This lug is one of two that hinge a robot's float arm to its hull and lock it by hand at 66°, 41° or 16° below level or 9° above. It turns on a 10 mm pivot in a flanged bush of 12 mm outside diameter; 1 mm from its outer face a fixed lug has 5.7 mm lock holes at 25 mm radius, 5°, 30°, 55° and 80° above the outward level, and a 4 mm pin at the same radius, 95° below it, which reaches 2.5 mm into this lug's space and must end the travel. The arm's plate receives it 50.5 mm from the pivot in a groove 10.1 mm wide, with 5.5 mm holes ±16 mm from the middle; the hull side is free to 37 mm radius, the arm's 40 N m may fall on one lug, mud is everywhere, and 24 are needed a year.

Adding each arm angle to its lock hole's angle always gives 71°. One M8 thread, 71° from the arm's direction at 25 mm radius, therefore serves all four settings, with a dog-point screw that enters the fixed lug.

At 40 N m that screw pushes with 40 / 0.025 = 1,600 N. In a 10 mm thick lug this is 1,600 / (8 × 10) = 20 MPa on the thread on average. But the screw's 4 mm dog takes the push about 3 mm outside the lug, 8 mm from its mid-thickness, and this tilt adds 6 × 1,600 × 8 / (8 × 10²) = 96 MPa at the outer face. 6061-T6, milled from plate and anodised, yields at about 275 MPa and so bears the 116 MPa with a factor of 2.4. The thickness also fills the plate's groove.

The pin needs 75° of travel. A curved slot, 5 mm wide and 3 mm deep in the outer face, gives it that and stops the arm at both ends. Being blind, it leaves 7 mm of metal behind it.

The head's 31 mm radius clears the hull side by 6 mm and leaves 3.5 mm outside the slot. The foot keeps the full 62 mm width, to spread the moment over two M5 threads 32 mm apart. They are 14 mm deep.

The part in build123d (millimetres):

```python
"""Arm lug A. x runs down the arm. face: 1 or -1, the side of z that has the stop slot."""

from math import cos, degrees, radians, sin
from build123d import *

LEFT, RIGHT = SIDES = (-1, 1)
BORE_LEAD_IN = 0.3
ARM_ANGLE = 41
BLOCK_BASE = 57
PLATE = 8
LUG_GROOVE = 1.5
ARM_LUG = 10
ARM_LUG_R = 31
ARM_LUG_SCREW = 16
BUSH_D = 12
INDEX_R = 25
INDEX_FIRST = 5
INDEX_STEP = 25
INDEX_HOLES = 4
LOCK_D = 8
LOCK_ANGLE = INDEX_FIRST + INDEX_STEP
ARM_RANGE = (-INDEX_STEP, (INDEX_HOLES - 2) * INDEX_STEP)  # positive lifts the float
STOP_ANGLE = -95
STOP_D = 4
STOP_SLOT = 5
STOP_SLOT_DEPTH = 3
ON_FLOOR = (Align.CENTER, Align.CENTER, Align.MIN)
CUT = Mode.SUBTRACT


def polar(r, angle):
    return r * cos(radians(angle)), r * sin(radians(angle))


def rod(d, z0, z1, mode=Mode.ADD):
    with Locations((0, 0, min(z0, z1))):
        Cylinder(d / 2, abs(z1 - z0), align=ON_FLOOR, mode=mode)


def rods(places, d, z0, z1, mode=Mode.ADD):
    with Locations(*places):
        rod(d, z0, z1, mode)


def holes(places, d, z0, z1):
    rods(places, d, z0, z1, CUT)


def turn(points, mode=Mode.ADD):
    """Revolves a half section, given as radius and height, about z."""
    with BuildSketch(Plane.XZ) as half:
        Polygon(*points, align=None)
    revolve(half.sketch, Axis.Z, mode=mode)


TO_X = Rot(0, 90, 0)


def turned(outline, mode=Mode.ADD):
    turn([(0, outline[0][1]), *outline, (0, outline[-1][1])], mode)


def tapped(places, d, depth, drilled):
    """Blind threads, down from z = 0 of each place, with the tap drill's hole below them."""
    core = d - {3: 0.5, 4: 0.7, 5: 0.8}[d]
    holes(places, d, -depth, 0)
    holes(places, core, -drilled + 0.3 * core, 0)
    with Locations(*places), Locations((0, 0, -drilled)):
        Cone(0, core / 2, 0.3 * core, align=ON_FLOOR, mode=CUT)


ARM_LUG_FOOT = BLOCK_BASE - PLATE + LUG_GROOVE
ARM_LUG_TAP = (14, 18)  # thread and hole
LOCK_AT = polar(INDEX_R, LOCK_ANGLE + ARM_ANGLE)
STOP_SLACK = degrees((STOP_SLOT - STOP_D) / 2 / INDEX_R)
STOP_ARC = (STOP_ANGLE + ARM_ANGLE - ARM_RANGE[1] + STOP_SLACK, STOP_ANGLE + ARM_ANGLE - ARM_RANGE[0] - STOP_SLACK)


def lug_outline(r, foot):
    """Round about the pivot, with a straight foot at x = foot."""
    with BuildSketch() as outline:
        Circle(r)
        with Locations((foot / 2, 0)):
            Rectangle(abs(foot), 2 * r)
    return outline.sketch


def bore_through(d, thickness):
    """A reamed bore with a lead-in at each face."""
    r, half = d / 2, thickness / 2
    turned([(r + BORE_LEAD_IN, -half), (r, BORE_LEAD_IN - half), (r, half - BORE_LEAD_IN), (r + BORE_LEAD_IN, half)], CUT)


face = 1

with BuildPart() as p:
    extrude(lug_outline(ARM_LUG_R, ARM_LUG_FOOT), ARM_LUG / 2, both=True)
    bore_through(BUSH_D, ARM_LUG)
    holes([LOCK_AT], LOCK_D, -ARM_LUG, ARM_LUG)
    with BuildSketch(Plane.XY.offset(ARM_LUG / 2)):
        SlotArc(Edge.make_circle(INDEX_R, start_angle=STOP_ARC[0], end_angle=STOP_ARC[1]), STOP_SLOT)
    extrude(amount=-STOP_SLOT_DEPTH, mode=CUT)
    tapped([Pos(ARM_LUG_FOOT, s * ARM_LUG_SCREW) * TO_X for s in SIDES], 5, *ARM_LUG_TAP)
    if face < 0:
        mirror(about=Plane.XY, mode=Mode.REPLACE)

result = p.part
```
